This part ties a spinning lidar of 1.13 kg to the open top of a round plastic sensor housing, on 20 robots a year. With the housing's rim as datum, its bore is 106 mm, baffles inside end 12.6 mm below the rim, and four 3.4 mm holes come in radially 6 mm below it, 90° apart; the lidar's 114 mm base sits on the rim and has four M4 threads, 9 mm deep, on an 80 mm circle, turned 45° from those holes. Two cables pass down the middle, the lidar gives off 13 W, and the joint sees rain and 3 g shocks.

The lidar should rest on metal rather than hang from plastic, and its heat needs a way out. I make a ring of 6061 that fills the top of the housing, level with its rim, so the lidar's base lies flat on it.

The ring is 105.6 mm across, 0.2 mm clear all round in the bore, and 12 mm thick, which keeps it above the baffles. The radial holes then meet it at mid-height, where an M3 thread 8 deep has ample metal above and below. The lidar's M4 screws pass straight up through it from beneath. Since the two sets stand 45° apart, they never meet. At 3 g the load is 33 N, so the screws are lightly worked.

A 64 mm bore passes the cables and saves weight. It is turned, drilled and tapped.

The model, in OpenSCAD:

```openscad
// Lidar plate. Heights are measured up from the ground under the robot: the housing's rim, and the plate's top, lie at z = 891.

$fn = 96;
eps = 0.3;

HEAD_D = 116;
HEAD_TOP = 891;

M3 = 3;
M3_PITCH = 0.5;
M4_CLEAR = 4.5;

HEAD_ANGLES = [45, 135, 225, 315];
LIDAR_PLATE = [HEAD_D - 10.4, 12];  // diameter, thickness
LIDAR_BORE = 64;
LIDAR_SPOTS_R = 40;
EDGE = 0.5;

// A ring standing on z = 0, with all its edges chamfered.
module tube(bore, d, height, edge) {
    a = bore / 2;
    b = d / 2;
    rotate_extrude($fn = 360)
        polygon([
            [a + edge, 0], [b - edge, 0],
            [b, edge], [b, height - edge],
            [b - edge, height], [a + edge, height],
            [a, height - edge], [a, edge]
        ]);
}

// A blind tapped hole, down from z = 0, with the drill's point.
module tapped(thread, pitch, depth) {
    r = thread / 2;
    core = r - pitch / 2;
    bottom = -depth - 2 * pitch;
    rotate_extrude()
        polygon([
            [0, eps], [r, eps], [r, -depth],
            [core, -depth], [core, bottom],
            [0, bottom - 0.6 * core]
        ]);
}

difference() {
    translate([0, 0, HEAD_TOP - LIDAR_PLATE[1]])
        tube(LIDAR_BORE, LIDAR_PLATE[0], LIDAR_PLATE[1], EDGE);

    // Lidar screw holes
    for (a = [0, 90, 180, 270])
        rotate([0, 0, a])
            translate([LIDAR_SPOTS_R, 0, HEAD_TOP - LIDAR_PLATE[1] - eps])
                cylinder(d = M4_CLEAR, h = LIDAR_PLATE[1] + 2 * eps);

    // Tapped holes in the rim
    for (a = HEAD_ANGLES)
        rotate([0, 0, a])
            translate([LIDAR_PLATE[0] / 2, 0, HEAD_TOP - 6])
                rotate([0, 90, 0])
                    tapped(M3, M3_PITCH, 8);
}
```
